- Displaces mineral oil in a metering pump, moved by a ball nut. Datum: the face that sits on the nut, z = 0.
- Nut: 27 mm flange with two holes 21 mm apart. M3 screws come up through them and stand 4.5 mm past the face.
- The 8 mm drive screw rises through the nut as far as z = 25.5.
- Runs in a honed 30 mm bore. At the bottom of travel, the bore's full diameter begins at z = 22.5.
- At the top of travel the piston is the hard stop: it meets a flat face at z = 30.5.
- 23 mm stroke at up to 3 mm/s; oil at up to 8 bar, or 565 N. No metal may touch the bore.
- 600 a year are needed.

Only oil touches this piston, so free-cutting 303 does, turned and drilled from bar.

Its length, 30.5 mm, is set by its work as the upper stop. A 9 mm bore, 26.5 mm deep, clears the end of the drive screw by 1 mm and leaves a 4 mm crown.

The body is 29.7 mm across, 0.15 mm clear of the cylinder all round. Two grooves near the top hold the only parts that touch it. The upper takes an O-ring of 2 mm cord on a 26.7 mm root, squeezed 17.5%. The lower takes a split wear ring of 30 x 27 x 2.5 mm. Both sit high, so that at the bottom of travel the wear ring is still in the full bore.

The M3 threads are 7 mm deep for 4.5 mm of screw. The pumping thrust passes through the flat face, so the screws only carry the pull on refilling.

The model, in build123d:

```python
"""Piston."""

from math import cos, radians, sin, tan
from build123d import *

BOX_H = 120
NUT_TAP = 7
COARSE = {2.5: 0.45, 3: 0.5, 4: 0.7, 5: 0.8}
BORE = 30
STROKE = 23
OVERRUN = 0.5
COLLAR_T = 3
SCREW = 8
NUT_SCREWS = 21
PISTON_Z, PISTON_D, CROWN = 80.5, BORE - 0.3, 4
SEAL_DOWN, SEAL_ROOT, SEAL_W, BAND_DOWN, BAND_ROOT, BAND_W = 3, 26.7, 2.4, 6.7, 27, 2.5  # O-ring and wear ring, from the piston's top
TO_STOP = STROKE / 2 + OVERRUN
PISTON_L = BOX_H + COLLAR_T - TO_STOP - PISTON_Z
CUT = Mode.SUBTRACT
UP = (Align.CENTER, Align.CENTER, Align.MIN)
FLIP = Rot(180, 0, 0)


def polar(d, *angles, at=(0, 0)):
    return [(at[0] + d / 2 * cos(radians(a)), at[1] + d / 2 * sin(radians(a))) for a in angles]


def rod(d, z0, z1, mode=Mode.ADD):
    with Locations((0, 0, min(z0, z1))):
        Cylinder(d / 2, abs(z1 - z0), align=UP, mode=mode)


def cone(d0, z0, d1, z1, mode=Mode.ADD):
    with Locations((0, 0, z0)):
        Cone(d0 / 2, d1 / 2, z1 - z0, align=UP, mode=mode)


def turned(*points, mode=Mode.ADD):
    """Revolves an outline of (diameter, z) about z."""
    with BuildSketch(Plane.XZ) as section:
        Polygon(*[(d / 2, z) for d, z in points], align=None)
    revolve(section.sketch, Axis.Z, mode=mode)


def groove(d, z0, z1):
    turned((d, z0), (d + 12, z0), (d + 12, z1), (d, z1), mode=CUT)


def drilled(d, depth):
    """A blind hole with its point, down from the current places."""
    rod(d, -depth, 0, CUT)
    cone(0, -depth - d / 2 / tan(radians(59)), d, -depth, CUT)


def tapped(d, depth, pitch=None):
    pitch = pitch or COARSE[d]
    rod(d, -depth, 0, CUT)
    drilled(d - pitch, depth + 2 * pitch)


def rim(part, d, z):
    """The circular edge of that diameter and height."""
    return [e for e in part.edges().filter_by(GeomType.CIRCLE) if abs(2 * e.radius - d) < 1e-3 and abs(e.arc_center.Z - z) < 1e-3]


NUT_HOLES = polar(NUT_SCREWS, 0, 180)
SEAL_Z, BAND_Z = PISTON_L - SEAL_DOWN, PISTON_L - BAND_DOWN
PISTON_GROOVES = [(SEAL_ROOT, SEAL_Z - SEAL_W / 2, SEAL_Z + SEAL_W / 2), (BAND_ROOT, BAND_Z - BAND_W / 2, BAND_Z + BAND_W / 2 + 0.1)]

with BuildPart() as p:
    rod(PISTON_D, 0, PISTON_L)
    for sizes in PISTON_GROOVES:
        groove(*sizes)
    chamfer(rim(p, PISTON_D, PISTON_L), 0.5)
    rod(SCREW + 1, 0, PISTON_L - CROWN, CUT)
    with Locations(*[Pos(at) * FLIP for at in NUT_HOLES]):
        tapped(3, NUT_TAP)

result = p.part
```
